A mower head rolls from side to side and two tension springs bring it back level. Each spring hooks onto a bolt held between two of these lugs, on top of the head's rear beam.

- Beam: 50 x 50 x 4 mm steel box tube lying across the machine. The lugs stand along its top face, in the plane of the spring's pull.
- Bolt: M12, its axis 38 mm above the beam and parallel to the direction of travel.
- A bush 10 mm long keeps the two lugs apart, with the spring's loop round it.
- Pull: up to 2.7 kN for a pair at full roll, from about 24° above the beam's top, reversing to almost nothing.
- Mud, and constant small movement.
- Needed: 400 a year.

The spring pulls nearly along the beam, so the lug works as a short cantilever. Half of 2.7 kN at 24° gives 1.23 kN sideways, and 38 mm up that is 47 N m at the foot.

I cut it from 6 mm S355. With a foot 52 mm long the modulus is 2,700 mm³ and the stress 17 MPa. That is low on purpose, since the load comes and goes with every bump and the foot is a weld. The long foot also spreads the pull over the tube's 4 mm wall.

From there the sides run straight up to a 20 mm radius round the bolt. The hole is 12.3 mm, close to the M12 bolt so that it doesn't hammer, with 13.8 mm of metal round it. The shape is symmetrical, so the same lug fits all four places.

The part in build123d (millimetres):

```python
"""Spring lug. The origin is on the bolt's axis and +Y points up, so the foot on the beam lies at y = -38.

SPRING_LUG is the bolt's place on the mower, from its middle and above the ground; BEAM_TOP is the height of the beam's top above the ground.
"""

import math
from build123d import *

def sin(angle):
    return math.sin(math.radians(angle))


def cos(angle):
    return math.cos(math.radians(angle))


def polar(radius, angle, centre=(0, 0)):
    return (centre[0] + radius * cos(angle), centre[1] + radius * sin(angle))


SPRING_LUG = (655, 258)
BEAM_TOP = 220


def wrap(circles):
    """The edges of a line drawn anticlockwise round circles (x, y, r); a negative r is a hollow."""
    ways = []
    for (x0, y0, r0), (x1, y1, r1) in zip(circles, circles[1:] + circles[:1]):
        ways.append(math.degrees(math.atan2(y1 - y0, x1 - x0) - math.asin((r1 - r0) / math.hypot(x1 - x0, y1 - y0))) - 90)
    edges = []
    for k, (x, y, r) in enumerate(circles):
        turn = (ways[k] - ways[k - 1]) % 360 - 360 * (r < 0)
        if r and 1e-3 < abs(turn) < 359.9:
            edges.append(Edge.make_three_point_arc(*(polar(r, ways[k - 1] + turn * f, (x, y)) for f in (0, 0.5, 1))))
        following = circles[(k + 1) % len(circles)]
        edges.append(Edge.make_line(polar(r, ways[k], (x, y)), polar(following[2], ways[k], following[:2])))
    return edges


def around(circles, mode=Mode.ADD):
    add(Face(Wire(wrap(circles))), mode=mode)


def holes(d, points):
    with Locations(*points):
        Circle(d / 2, mode=Mode.SUBTRACT)


with BuildPart() as lug:
    with BuildSketch():
        around([(-26, BEAM_TOP - SPRING_LUG[1], 0), (26, BEAM_TOP - SPRING_LUG[1], 0), (0, 0, 20)])
        holes(12.3, [(0, 0)])
    extrude(amount=6)

result = lug.part
```
